On a drone's spray lance a steel water pipe runs below a carbon tube, which carries it. Two of these parts hold the pipe to the tube along the way.

Given:
- tube 16 mm in diameter, pipe 10 mm plus its paint, parallel, axes 20 mm apart;
- both are slid through from the end during assembly;
- the pipe is fixed lengthwise at its front end and must be free to stretch under 350 bar;
- the pipe with its water weighs 0.4 kg;
- the tube's wall is only 1 mm thick, so no holes in it and no hard edges;
- vibration, spray and sun.

Yearly need: 400.

Two jobs, two fits: grip the tube, guide the pipe. The part is a figure of eight with a 16.04 mm ring that clamps and a closed 10.3 mm ring in which the pipe slides.

The pipe's bore is sintered at 10 mm and drilled out to 10.3 mm. Sintering holds a bore only to about 0.3 mm either way, so a ring sintered at 10.1 mm could come out at 9.8 mm and jam, as paint adds up to 0.1 mm to the pipe's 10. Drilled, it leaves the painted pipe at least 0.2 mm of play.

The tube's ring has a 2.2 mm wall and the pipe's a 2 mm one, and an 8 mm web joins them. The length of 18 mm spreads the clamping over the thin carbon and keeps the collar from rocking.

On top, opposite the pipe, the tube's ring is slit by 1.2 mm between two ears. Two 2.2 mm tapping screws, 9 mm apart, draw it shut. They pass a 2.4 mm hole in one ear and cut their thread in a 1.8 mm hole in the other, so there are no nuts to lose.

Sintered PA12 is springy enough to close and soft enough for carbon. At 400 a year it needs no mould.

The model, in CadQuery:

```python
"""Line collar."""

import cadquery as cq

BOOM_D = 16
BOOM_Z = 320
LINE_Z = 300
PIPE_D = 10
BAND_L = 18
BAND_WALL = 2.2
BAND_SCREWS = (-4.5, 4.5)

PINCH_UP, PINCH_W = 13, 8


def pinch_ear(body, y, screws):
    """A slit ear on top of a ring on the boom, for thread-forming screws that enter from +x."""
    bottom = BOOM_D / 2 + 0.5
    ear = cq.Workplane("XY", origin=(-PINCH_W / 2 - 2, y[0], bottom)).box(
        PINCH_W + 2, y[1] - y[0], PINCH_UP + 3.2 - bottom, centered=False
    )
    slit = cq.Workplane("XY", origin=(-0.6, y[0] - 4, 0)).box(
        1.2, y[1] - y[0] + 8, PINCH_UP + 4, centered=False
    )
    places = [(at, PINCH_UP) for at in screws]
    clearance = (
        cq.Workplane("YZ", origin=(PINCH_W / 2, 0, 0))
        .pushPoints(places)
        .circle(2.4 / 2)
        .extrude(-PINCH_W / 2)
    )
    pilot = cq.Workplane("YZ").pushPoints(places).circle(1.8 / 2).extrude(-PINCH_W)
    return body.union(ear).cut(slit).cut(clearance).cut(pilot)


line_d = PIPE_D

drop = LINE_Z - BOOM_Z
collar = (
    cq.Workplane("XZ")
    .circle(BOOM_D / 2 + BAND_WALL)
    .extrude(BAND_L / 2, both=True)
    .moveTo(0, drop / 2)
    .rect(8, -drop)
    .extrude(BAND_L / 2, both=True)
    .moveTo(0, drop)
    .circle(line_d / 2 + BAND_WALL)
    .extrude(BAND_L / 2, both=True)
    .moveTo(0, drop)
    .circle(line_d / 2 + 0.15)  # sintered at 10 mm and drilled out to 10.3, so that the painted pipe slides
    .extrude(BAND_L / 2, both=True, combine="cut")
    .moveTo(0, 0)
    .circle(BOOM_D / 2 + 0.02)
    .extrude(BAND_L / 2, both=True, combine="cut")
)
collar = pinch_ear(collar, (-BAND_L / 2, BAND_L / 2), BAND_SCREWS)

result = collar
```
